A wire feeder of about 10 kg, whose weight acts about 120 above its floor, rides on a robot's elbow, and this part carries it there, as low as possible, while a hose sleeve of 44 diameter runs lengthwise between feeder and elbow. Taking the sleeve's line as the middle and the feeder's centre as zero along it, the feeder's flat floor has four M5 nuts at 98 before and behind and 62 to either side, and the elbow's flat seat, on which an 8 mm plate lies first, has M8 threads at 62 and 2 behind, each 24 to the right and 6 to the left, looking forward. The elbow tips the feeder up on either end, never on its side, and swings it quickly, sideways too, in workshop dust; 200 are needed a year.

The sleeve needs a tunnel with a flat foot and two flat shoulders, and that is a hat section: one blank of 3 mm 5052, laser-cut and bent four times. This alloy takes an inside radius of 3 without cracking, and it is light.

The height follows from what lies in it. The floor takes 3, the M8 heads 8, the sleeve 44, and 2 stays free under the feeder, which makes 57. The channel is 92 wide outside, so the sleeve has 21 on each side. The lips reach out 27, enough for the M5 screws to stand clear of the bends.

A sideways swing at 1 g pushes the feeder with 98 N, which act 177 from the channel's foot and pull one wall with 98 × 177 / 89 = 195 N. That bends the floor on a lever of up to 39 to the M8 screws, with about 195 × 39 / (138 × 3² / 6) = 37 MPa, as two screws 60 apart hold some 138 of its length. On its end the feeder pulls both walls together with about 98 × 177 / 88 = 197 N, as the middle of the M8 screws is 88 from the foot's rear end, so each wall bears half as much. In the H32 temper the alloy yields at some 160 MPa, which takes over 4 g sideways, so quick swings don't trouble it. The piece is tumbled and powder coated.

The model, in CadQuery:

```python
"""Feeder channel. X points forward from the feeder's centre and Z up from the underside of its floor; the sleeve's line lies at y = -14."""

import cadquery as cq

CLEARANCE = {3: 3.4, 4: 4.5, 5: 5.5, 6: 6.6, 8: 9, 10: 11, 12: 13.5, 16: 18}
POST_X, RAIL_Y = (-62, -2), -14
POST_TAPS = [(x, RAIL_Y + y) for x in POST_X for y in (-24, 6)]
CHANNEL_X, CHANNEL_W, CHANNEL_H, CHANNEL_T, CHANNEL_LIP = (-120, 130), 92, 57, 3, 27

near, far = RAIL_Y - CHANNEL_W / 2, RAIL_Y + CHANNEL_W / 2
start, end = CHANNEL_X

# The section of the bent sheet, with sharp corners
channel = (
    cq.Workplane("YZ", origin=(start, 0, 0))
    .polyline([
        (near - CHANNEL_LIP, -CHANNEL_T),
        (near, -CHANNEL_T),
        (near, -CHANNEL_H),
        (far, -CHANNEL_H),
        (far, -CHANNEL_T),
        (far + CHANNEL_LIP, -CHANNEL_T),
        (far + CHANNEL_LIP, 0),
        (far - CHANNEL_T, 0),
        (far - CHANNEL_T, CHANNEL_T - CHANNEL_H),
        (near + CHANNEL_T, CHANNEL_T - CHANNEL_H),
        (near + CHANNEL_T, 0),
        (near - CHANNEL_LIP, 0),
    ])
    .close()
    .extrude(end - start)
)

# Bends: the inner radius is the sheet's thickness
inner = [
    (near, -CHANNEL_T),
    (near + CHANNEL_T, CHANNEL_T - CHANNEL_H),
    (far - CHANNEL_T, CHANNEL_T - CHANNEL_H),
    (far, -CHANNEL_T),
]
outer = [(near + CHANNEL_T, 0), (near, -CHANNEL_H), (far, -CHANNEL_H), (far - CHANNEL_T, 0)]
for points, radius in ((inner, CHANNEL_T), (outer, 2 * CHANNEL_T)):
    for y, z in points:
        corner = cq.selectors.NearestToPointSelector(((start + end) / 2, y, z))
        channel = channel.edges("|X").edges(corner).fillet(radius)

# Clearance holes in the lips and in the floor
channel = (
    channel.copyWorkplane(cq.Workplane("XY", origin=(0, RAIL_Y, 0)))
    .rarray(196, CHANNEL_W + 32, 2, 2)
    .hole(CLEARANCE[5])
    .copyWorkplane(cq.Workplane("XY"))
    .pushPoints(POST_TAPS)
    .hole(CLEARANCE[8])
)

result = channel
```
